- Pump plunger for the hand-worked hydraulic jack of a workshop press. A lever drives it down to deliver oil and lifts it to draw oil in.
- Datum: the pump body's top face, with the plunger fully down and resting on it.
- Bore: 12 mm, reamed, 44 mm deep, 13.2 mm across at the mouth. A seal of 11.3 mm fitted bore sits 11.5 to 15.5 mm down.
- Lever: its 8 mm pin crosses the axis 15 mm above the face. Its sides are 16.2 mm apart and its roof is 12 mm from the pin's axis.
- The lever's other 8 mm pin, 20 mm away, swings down beside the plunger. It may touch at 55° below level.
- Stroke: 18.6 mm, at most 21.8 mm.
- Load: oil at 77 MPa on 113 mm², so 8.7 kN. The lever adds up to 15% sideways at the pin, 1.3 kN, at greatest lift.
- Damp, unheated workshops; mineral oil.
- 3,000 a year.

The side push sets the material. At 21.8 mm of lift it acts about 38 mm above the bore's guiding edge: 1,300 N x 38 mm / 168 mm³ = 294 MPa, plus 77 MPa from the oil load. S355 would yield at that, so the plunger is turned from quenched and tempered 42CrMo4.

The shank is 11.96 mm, which leaves 0.04 mm of play and little gap for the seal to be forced into. It is ground, because it slides in the seal, and the head is painted against damp. Its 42 mm length stops 2 mm short of the bore's end, and at greatest lift 2.7 mm of full diameter is still below the seal's groove. The end tapers to 10.5 mm, so it enters the 11.3 mm seal without cutting it.

A 15.5 mm head forms the stop on the pump body. It leaves 3.7 mm of metal on each side of the 8.1 mm pin hole, where the plain shank would leave 1.9 mm. It fits between the lever's sides with 0.35 mm a side, and ends 7 mm above the pin, clear of the roof.

CAD program (FreeCAD, mm):

```python
"""Plunger, upright, with its lower end at z = 0. The brief's datum, the pump body's top face, is at z = 42, under the head."""

import FreeCAD as App
import Part
from FreeCAD import Vector

PUMP_BORE = 12
PLUNGER_D, PLUNGER_L, HEAD_D, HEAD_H, HEAD_PIN = PUMP_BORE - 0.04, 42, 15.5, 22, 15
PLUNGER_OUTSIDE = [(PLUNGER_D - 1.5, 0), (PLUNGER_D, 2), (PLUNGER_D, PLUNGER_L), (HEAD_D, PLUNGER_L), (HEAD_D, PLUNGER_L + HEAD_H - 1.5), (HEAD_D - 3, PLUNGER_L + HEAD_H)]
PIVOT_HOLE = 8.1


def turned(*sections):
    """A body of revolution about z from half sections of (diameter, height)."""
    points = [Vector(0, d / 2, z) for section in sections for d, z in section]
    profile = Part.Face(Part.makePolygon(points + points[:1]))
    return profile.revolve(Vector(0, 0, 0), Vector(0, 0, 1), 360)


plunger = turned([(0, 0)], PLUNGER_OUTSIDE, [(0, PLUNGER_L + HEAD_H)])
pivot_hole = Part.makeCylinder(PIVOT_HOLE / 2, 2 * HEAD_D, Vector(-HEAD_D, 0, PLUNGER_L + HEAD_PIN), Vector(1, 0, 0))

result = plunger.cut(pivot_hole)
Part.show(result)
```
